Front plate of a painting robot's wrist housing. It holds the large roll bearing in place and carries the seal that keeps paint out.

Distances run forward from the housing's front face, on the roll axis:

- The bearing's outer ring, 166 mm across, stands 2 mm proud of the face.
- The housing's face is 190 mm wide. It reaches 92 mm from the axis on one side and 115 on the other.
- The turning wrist body passes through with a 153 mm track. From 11 mm forward it widens to a 158 mm cuff.
- Seal: 153 x 161 x 4 mm.
- Tilting moment on the bearing: about 60 N m.
- Thinner and overspray in front, grease behind.
- Needed: 400 a year.

The plate has to centre on the bearing, clamp it and hold a seal, all within the 11 mm before the cuff. I mill it from 12 mm 6061-T6 plate to 10 mm, which leaves 1 mm to the turning cuff. A casting would need the same faces cut anyway.

From the rear, a recess 1.97 mm deep and 166.04 mm across fits over the proud bearing ring, to press on its face. At 2 mm it would be only as deep as the ring stands proud, and would not surely clamp the ring. So I mill it 2 mm deep and then skim the plate's rear face to suit each bearing, until the plate rests on the ring with 0.02 to 0.05 mm left to the housing, drawn as 0.03; flange sealant fills that gap. Next comes the 161 mm seal seat. At the front a lip 2 mm thick closes down to 154 mm, 0.5 mm from the track, so spray does not strike the seal directly.

Fourteen M4 screws on a 175 mm circle spread the clamping evenly. The moment adds only 2 x 60 / (14 x 0.0875) = 98 N to the worst one. The outline follows the housing, with a 1 mm chamfer on the front edge.

The part in FreeCAD (millimetres):

```python
"""Wrist nose. z runs backward along the roll axis: the housing's front face is at z = 70, and the plate's front at z = 60."""

import math
import FreeCAD as App
import Part
from FreeCAD import Vector

PLAY = 0.02
CLEAR = {3: 3.4, 4: 4.5, 5: 5.5, 6: 6.6, 8: 9, 10: 11, 12: 13.5, 16: 17.5, 20: 22}
HOUSING_FRONT = 70
NOSE_FRONT = 60
NIP = 0.03  # left between plate and housing, so that the screws clamp the bearing's ring: the rear face is skimmed to suit each bearing
HOUSING_FACE = [(-92, -95, 90), (60, -95, 76), (131, 0, 66)]
BODY_R = 77
SLIM = 8  # section of the crossed roller bearings
ROLL_BORE = 75
ROLL_AT = 68


def polar(r, angle):
    return (r * math.cos(math.radians(angle)), r * math.sin(math.radians(angle)))


def ring_of(r, count, start=0):
    return [polar(r, start + 360 * k / count) for k in range(count)]


def both(points):
    """The points and, backward, their mirror images across x."""
    return list(points) + [(p[0], -p[1], *p[2:]) for p in points[::-1] if p[1]]


def outline(corners, z):
    """A polygon of corners (x, y, radius), as a face at height z."""
    arcs = []
    for a, b, c in zip(corners[-1:] + corners[:-1], corners, corners[1:] + corners[:1]):
        corner = Vector(b[0], b[1], z)
        to_a = (Vector(a[0], a[1], z) - corner).normalize()
        to_c = (Vector(c[0], c[1], z) - corner).normalize()
        half = to_a.getAngle(to_c) / 2
        setback = b[2] / math.tan(half)
        middle = corner + (to_a + to_c).normalize() * (b[2] / math.sin(half) - b[2])
        arcs.append((corner + to_a * setback, middle, corner + to_c * setback))
    edges = []
    for arc, following in zip(arcs, arcs[1:] + arcs[:1]):
        edges.append(Part.Arc(*arc).toShape())
        edges.append(Part.LineSegment(arc[2], following[0]).toShape())
    return Part.Face(Part.Wire(edges))


def broken(profile):
    """A turned profile of (r, z) or (r, z, chamfer), with its chamfers as points."""
    points = []
    for a, b, c in zip(profile[-1:] + profile[:-1], profile, profile[1:] + profile[:1]):
        corner = Vector(b[0], 0, b[1])
        if len(b) > 2:
            for n in (a, c):
                points.append(corner + (Vector(n[0], 0, n[1]) - corner).normalize() * b[2])
        else:
            points.append(corner)
    return points


NOSE_SCREWS = ring_of(ROLL_BORE + SLIM + 4.5, 14, 90)  # the roll body is turned to reach those under its bend
NOSE_SEAT = ROLL_BORE + SLIM + PLAY  # the housing carries the roll bearing, and the nose centres on it and clamps it
ROLL_LAND = ROLL_BORE + 5.5
NOSE_LIP = 2
NOSE_BORE = [(BODY_R, NOSE_FRONT, 0.3), (BODY_R, NOSE_FRONT + NOSE_LIP), (ROLL_LAND, NOSE_FRONT + NOSE_LIP), (ROLL_LAND, ROLL_AT, 0.3), (NOSE_SEAT, ROLL_AT), (NOSE_SEAT, HOUSING_FRONT, 0.5)]

nose = outline(both(HOUSING_FACE), NOSE_FRONT).extrude(Vector(0, 0, HOUSING_FRONT - NIP - NOSE_FRONT))
nose = nose.makeChamfer(1, [e for e in nose.Edges if e.CenterOfMass.z < NOSE_FRONT + 0.01])

bore = broken([(200, HOUSING_FRONT), (200, NOSE_FRONT), *NOSE_BORE])[2:]
axis_start = Vector(0, 0, NOSE_FRONT)
section = Part.Face(Part.makePolygon([axis_start, *bore, Vector(0, 0, HOUSING_FRONT), axis_start]))
nose = nose.cut(section.revolve(Vector(0, 0, 0), Vector(0, 0, 1), 360))

nose = nose.cut([Part.makeCylinder(CLEAR[4] / 2, HOUSING_FRONT - NOSE_FRONT + 1, Vector(x, y, NOSE_FRONT)) for x, y in NOSE_SCREWS])

result = nose
Part.show(result)
```
